- Front slideway of a vertical ram in a hand notcher; it also houses the ram's brake.
- Datum: centre of the sliding face, x across, y up.
- The ram's flat front is 102 mm wide and travels 19 mm. A rib stands forward from it, 20 mm wide over the first 4 mm and 16 mm wide beyond, its top at y -29 with the ram raised.
- The frame's face lies 4 mm behind the sliding face, with M10 threads at x ±63.5, y 0 and ±40. Play must be adjustable to 0.03 mm and hold its setting.
- Brake at x 0, y 20: a 31.8 mm pad, spring and seat, 8.4 mm high in all, pressed by an M8 screw with 3.7 kN.
- The ram tilts against the lower end with up to 19 kN.
- Room: 156 mm wide; nothing below y -57.
- Oil comes from a can, from above.
- Yearly need: 1,000.

A plate that is pulled by some screws and pushed by others can be set and then stays set. Six counterbored M10 screws pull the cover toward the frame, and four M8 jack screws, threaded through it midway between them, hold it off.

It is milled from 20 mm C45 flat bar to 152 x 104 x 16 mm, and only the sliding face is ground. A round-ended notch, 26 mm wide and up to y -21, clears the rib by 3 mm at each side, 8 mm above its middle and 1.8 mm at its top corners, where the notch is round.

The brake sits in a 32 mm pocket, 9 mm deep. That leaves 7 mm of thread for the brake screw. Two oil grooves, 1 mm deep, are open at the top edge and stop short of the bottom, so oil stays on the face. How far the lower end bends under 19 kN is to be tested.

The model, in build123d:

```python
"""Cover. Lies on its sliding face, Y up the machine."""

from build123d import *

SIDES = (-1, 1)
UP = (Align.CENTER, Align.CENTER, Align.MIN)
FRONT = Rot(90, 0, 0)
CLEAR = {6: 6.6, 8: 9, 10: 11, 12: 13.5, 16: 17.5}
COUNTERBORE = {6: 11, 8: 14, 10: 17, 16: 26}
OIL_BALL = 9.525
OIL_DEPTH = 1
OIL_Z = 178
OIL_COVER_X = 32
COVER_W, COVER_H, COVER_T, COVER_Z, NOTCH_W, NOTCH_TOP = 152, 104, 16, 216, 26, 195
COVER_X, COVER_PITCH, BRAKE_Z = 63.5, 40, 236
COVER_SCREWS = [(s * COVER_X, COVER_Z + k * COVER_PITCH) for s in SIDES for k in (-1, 0, 1)]
JACK_SCREWS = [(s * COVER_X, COVER_Z + k * COVER_PITCH / 2) for s in SIDES for k in SIDES]
COVER_SINK = 9
BRAKE_D = 32
BRAKE_POCKET = 9


def hole(d, depth=None):
    Hole(d / 2, depth)


def oil_groove(length):
    """Up from the origin, in a face that looks toward -Y."""
    with BuildPart() as groove:
        with BuildSketch(Plane.YZ), Locations((0, length / 2)):
            SlotCenterToCenter(length, OIL_BALL, rotation=90)
            split(bisect_by=Plane.YZ, keep=Keep.BOTTOM)
        revolve(axis=Axis.Z)
    return Pos(0, OIL_DEPTH - OIL_BALL / 2) * groove.part


with BuildPart() as cover:
    with BuildSketch() as plate:
        Rectangle(COVER_W, COVER_H)
        with Locations((0, NOTCH_TOP - COVER_Z - COVER_H / 2)):
            SlotOverall(COVER_H, NOTCH_W, rotation=90, mode=Mode.SUBTRACT)
        rows = plate.vertices().group_by(Axis.Y)
        fillet(rows[0] + rows[-1], 6)
    extrude(amount=COVER_T)
    chamfer(cover.edges().group_by(Axis.Z)[-1], 1)
    with Locations((0, -COVER_Z, COVER_T)):
        with Locations(COVER_SCREWS):
            CounterBoreHole(CLEAR[10] / 2, COUNTERBORE[10] / 2, COVER_SINK)
        with Locations(*JACK_SCREWS, (0, BRAKE_Z)):
            hole(8)
    with Locations((0, BRAKE_Z - COVER_Z)):
        Cylinder(BRAKE_D / 2, BRAKE_POCKET, align=UP, mode=Mode.SUBTRACT)
    with Locations([Pos(s * OIL_COVER_X, COVER_H / 2) * FRONT for s in SIDES]):
        add(oil_groove(COVER_Z + COVER_H / 2 - OIL_Z), mode=Mode.SUBTRACT)

result = cover.part
```
